- This layer lies between a heating mat and its steel back in a heat press. It evens the pressure and keeps heat from the back, which should stay below 100 °C.
- Datum: the centre; y positive to the rear. Mat and back are both 150 mm across.
- The mat runs at up to 250 °C.
- Load: 2 kN, spread over the face.
- The lead's strain relief enters from the rear under the back: 30 mm wide, 8.5 mm thick, reaching in to y = 54.
- Space is needed just ahead of it for wire splices, an earth lug 9 mm across at x = -22, y = 48, and a thermal fuse 5 mm thick and 16 mm long, lying along x and centred at x = 18, y = 48.
- 3,000 a year.

Heat and springiness together point to silicone sponge. I choose an extra-firm grade 10 mm thick. At 2,000 N over some 16,300 mm² it sees 0.12 N/mm² and gives about a tenth, 1 mm, enough to follow a slightly uneven dish. I estimate the back at 85 °C with the mat at 250; this is to be tested.

Ten millimetres also hides the 8.5 mm strain relief. A slot 30 mm wide takes it from the rear edge. It opens into a cross chamber of 64 x 12 mm, centred at y = 48, for splices, lug and fuse.

All cuts go straight through, so one steel-rule die makes the piece in a single stroke; the chamber's corners have a 3 mm radius. The price is that the mat has no support over the chamber, which may show on hard work.

CAD program (OpenSCAD, mm):

```openscad
// Heater cushion. Silicone sponge that evens the pressure and keeps the mat's heat from the back.

$fn = 96;

HEATER_D = 150;
CUSHION_T = 10;
TAIL_W = 30;
TAIL_IN = 21;
CHAMBER = [64, 12];
CHAMBER_R = 3;
CHAMBER_Y = HEATER_D / 2 - TAIL_IN - CHAMBER[1] / 2;

module chamber() {
    translate([0, CHAMBER_Y])
        offset(r = CHAMBER_R)
            offset(delta = -CHAMBER_R)
                square(CHAMBER, center = true);
}

module tail() {
    translate([-TAIL_W / 2, CHAMBER_Y])
        square([TAIL_W, HEATER_D / 2]);
}

module cushion() {
    linear_extrude(height = CUSHION_T)
        difference() {
            circle(d = HEATER_D, $fn = 360);
            chamber();
            tail();
        }
}

cushion();
```
